- Closes the mouth of a lined stator slot, so that no wire can slip out into the rotor's air gap or touch the tooth tips.
- Position, as radius from the motor's axis: the tooth tips end at 39.6 mm; the mouth between them is 3 mm wide.
- Slot width is 7.06 mm at radius 39.6 and 8.5 mm at radius 43.6. A liner 0.35 mm thick covers both sides and ends at radius 39.6.
- The core is 156 mm long; the liner stands out 3 mm at each end.
- The wire presses on it from outside. It carries inverter voltage from a 560 V link, so the joint with the liner needs a creepage path of several millimetres.
- Soaked in varnish after winding; 150 °C in service. Eighteen per motor, 21,600 a year.

A flat strip would close the mouth but leave a bare seam along each edge, straight from wire to iron. I turn the edges outwards to make a shallow channel. Its legs reach from radius 39.6 to 43.6 mm and lie inside the liner, so a discharge would have to creep about 4 mm between two films.

The channel is 6.35 mm wide over its web and flares with the slot, so it can't drop through the 3 mm mouth. The web is 0.35 mm thick, enough to bridge that mouth while taking little room from the copper. Inside corners are 0.4 mm. Like any constant section in film it is hot-formed in lengths and cut, here to 162 mm, flush with the liner's ends. PPSU bears the 150 °C and springs lightly against the liner until the varnish sets.

The model, in CadQuery:

```python
"""Slot wedge. A channel under the tooth tips, whose legs lap the liner from inside."""

import math
import cadquery as cq

CORE_L = 156
SLOTS = 18
TOOTH = 6.8
SLOT_TOP = 39.6
SLOT_PITCH = 360 / SLOTS
LINER_T, WEDGE_T, WEDGE_R, WEDGE_LAP, CUFF = 0.35, 0.35, 0.4, 4, 3  # the creepage from wire to iron is the lap, or at the ends the cuff


def slope(angle):
    return math.tan(math.radians(angle))


def slot_half(x, inset=0.0):
    """Half the width of a slot between parallel teeth, x from the axis."""
    return x * slope(SLOT_PITCH / 2) - (TOOTH / 2 + inset) / math.cos(math.radians(SLOT_PITCH / 2))


WEDGE_TO = SLOT_TOP + WEDGE_LAP
LINER_L = CORE_L + 2 * CUFF


def wedge_section(inset=0.0):
    """The part of a lined slot that the wedge spans, inset from the wedge's outside."""
    top, side = SLOT_TOP + inset, LINER_T + inset
    return (
        cq.Workplane("XY")
        .polyline([(x, way * slot_half(x, side)) for x, way in ((top, -1), (WEDGE_TO, -1), (WEDGE_TO, 1), (top, 1))])
        .close()
        .extrude(LINER_L)
        .edges("|Z")
        .edges("<X")
        .fillet(WEDGE_R + WEDGE_T - inset)
    )


outside, inside = wedge_section(), wedge_section(WEDGE_T)
wedge = outside.cut(inside)

result = wedge
```
